- Upper panel of the sewn cover on a bench pad; bare skin and sweat touch it.
- Datum: top of the foam cushion, 290 x 578 mm, with 41 mm corner radii in plan and a 6 mm rounded top edge. Its sides are upright below that.
- Side bands clothe the rest of the pad. Their upper edge is 6 mm below the datum, and they lap over the outside of this panel by 10 mm, where they are sewn on.
- The user slides about on it with up to 1,200 N. No seam should lie on the face he lies on.
- Must wipe clean. 10,000 a year.

To keep seams away from the skin, this panel is one piece that turns down over the cushion's edge and ends on its side. It is 1 mm leather, which stretches over the rounded corners and wipes clean.

Stretched over a former of the pad's shape and trimmed there, it takes up the 41 mm corners without darts or gathers. On the pad it measures 292 x 580 mm outside.

The sides drop to 16 mm below the cushion's top. The first 6 mm cover the rounded edge; the last 10 mm are the seam allowance, which lies flat on the upright side, hidden under the bands. A lapped seam there can be top-stitched from outside and makes no ridge under the cover.

The model, in FreeCAD:

```python
"""Cover top. Drawn down over the cushion's rim; its allowance lies inside the bands.

z = 0 is the underside of the board that carries the cushion; the cushion's top, the brief's datum, is at z = 35.
"""

import FreeCAD as App
import Part
from FreeCAD import Vector

BOARD_W = 292
BOARD_L = 580
BOARD_R = 42
PAD_H, PAD_EDGE, COVER_T = 35, 6, 1
SEAM_LAP = 10  # all seams are lapped and top-stitched


def pad_block(grow, bottom, top, edge):
    """The board's outline, grown all round, between two heights; edge rounds its top."""
    width = BOARD_W + 2 * grow
    length = BOARD_L + 2 * grow
    block = Part.makeBox(
        width, length, top - bottom, Vector(-width / 2, -length / 2, bottom)
    )
    uprights = [
        e for e in block.Edges if abs(e.Vertexes[0].Z - e.Vertexes[-1].Z) > 1e-6
    ]
    block = block.makeFillet(BOARD_R + grow, uprights)
    rim = [e for e in block.Edges if all(abs(v.Z - top) < 1e-6 for v in e.Vertexes)]
    return block.makeFillet(edge, rim)


hem = PAD_H - PAD_EDGE - SEAM_LAP
panel = pad_block(0, hem, PAD_H + COVER_T, PAD_EDGE + COVER_T).cut(
    pad_block(-COVER_T, hem, PAD_H, PAD_EDGE)
)

result = panel
Part.show(result)
```
